This plate carries a belt motor and the rear end of the hollow shaft it drives, inside a robot's elbow. Datums are the shaft's axis and the ledge that the plate lands on, seen from behind.

- Housing: bore 148 mm, 6 deep; four M5 threads at 60 mm radius, at 20, 160, 220 and 320°. Above it, a box 90 wide reaches 109 up.
- Shaft bearing: 52 × 7 mm, front flush with the ledge. The 40 mm shaft runs on through the plate, to 30 behind the ledge.
- Motor: on a plate 80 × 62 × 6 mm, its 14 mm shaft 69.3 above the axis, sliding 2 mm up and down. Four M5 threads lie ±35 and ±15 from the shaft, which reaches 30 past the motor's face. Its pulley stands 16 to 30 behind the ledge.
- Cable connector: body 48 × 24 mm, 53 below the axis, M3 screws 60 apart.

The belt pulls with up to 400 N. Everything is serviced from behind. 150 a year.

One plate holds shaft bearing and motor, so nearly all of the belt's pull closes within it. I mill it from 10 mm 6061-T6: a disc of 147.9 mm that drops into the bore, with an 82 mm tongue reaching 102 mm up behind the motor. A small chamfer leads it in.

The bearing's pocket is 7.5 mm deep and 0.02 mm larger than the ring, so the ring slides in by hand and has 0.5 mm to float. Behind it a 48 mm hole leaves a lip.

The motor's plate lies in a step 5 mm deep. Without the step the shaft would end 24 mm behind the ledge and hold only 8 of the pulley's 14 mm. Four slots, 5.5 mm wide, let the motor slide for belt tension, and their screws are locked from behind.

The connector passes a 51 by 27 mm window, which leaves about 5 mm of metal to the plate's edge at its lower corners.

The part in CadQuery (millimetres):

```python
"""Bulkhead."""

import math
import cadquery as cq

CLEAR = {3: 3.4, 4: 4.5, 5: 5.5, 6: 6.6, 8: 9, 10: 11, 16: 18}
SLIDE = 0.02  # play of a bearing's ring that is pushed in by hand
EASY = 0.1  # comes off the pilots in milled bores over 100
FLOAT = 0.5  # axial room at each bearing or shaft end that only steadies what a reducer locates
BULKHEAD_T, BULKHEAD_R = 10, 74
J4_MOTOR_UP = 69.3  # for a 290 belt
MOTOR_SHAFT = 14


def polar(r, angle):
    return r * math.cos(math.radians(angle)), r * math.sin(math.radians(angle))


TENSION = 4  # travel of a motor in its slots
J4_PLATE_SUNK = 5
J4_LOCK_SPOTS = [(u, J4_MOTOR_UP + v) for v in (15, -15) for u in (-35, 35)]
BULKHEAD_LEAD = 0.5
LANE = 53  # the wrist's leads pass so far under the J4 line
BULKHEAD_SPOTS = [polar(60, a) for a in (20, 160, 220, 320)]

head = (
    cq.Workplane("XY")
    .box(82, 102, BULKHEAD_T, centered=(True, False, False))
    .edges("|Z")
    .fillet(8)
)
plate = (
    cq.Workplane("XY")
    .circle(BULKHEAD_R - EASY / 2)
    .extrude(BULKHEAD_T)
    .union(head)
    .edges("|Z")
    .edges(cq.selectors.BoxSelector((-50, 60, -1), (50, 70, BULKHEAD_T + 1)))
    .fillet(10)
    .faces("<Z")
    .edges()
    .chamfer(BULKHEAD_LEAD)
)

# bearing seat
plate = (
    plate.faces("<Z")
    .workplane(origin=(0, 0, 0))
    .cboreHole(48, 52 + SLIDE, 7 + FLOAT)
    .edges(cq.selectors.BoxSelector((-27, -27, -0.1), (27, 27, 0.1), boundingbox=True))
    .chamfer(0.5)
)

# step for the J4 plate, and the way for the leads
step = (
    cq.Workplane("XY", origin=(0, 35, 0))
    .box(2 * (BULKHEAD_R - 1), 77, J4_PLATE_SUNK, centered=(True, False, False))
    .edges("|Z")
    .fillet(8)
)
lead_way = (
    cq.Workplane("XY", origin=(0, -LANE, 0))
    .box(51, 27, BULKHEAD_T, centered=(True, True, False))
    .edges("|Z")
    .fillet(8)
)
plate = plate.cut(step).cut(lead_way)

# motor way, slots and holes
result = (
    plate.faces(">Z")
    .workplane(origin=(0, 0, BULKHEAD_T))
    .pushPoints([(0, J4_MOTOR_UP)])
    .slot2D(MOTOR_SHAFT + 12 + TENSION, MOTOR_SHAFT + 12, 90)
    .cutThruAll()
    .faces(">Z")
    .workplane(origin=(0, 0, BULKHEAD_T))
    .pushPoints(J4_LOCK_SPOTS)
    .slot2D(CLEAR[5] + TENSION, CLEAR[5], 90)
    .cutThruAll()
    .faces(">Z")
    .workplane(origin=(0, 0, BULKHEAD_T))
    .pushPoints(BULKHEAD_SPOTS)
    .hole(CLEAR[5])
    .faces(">Z")
    .workplane(origin=(0, 0, BULKHEAD_T))
    .pushPoints([(-30, -LANE), (30, -LANE)])
    .hole(3)
)
```
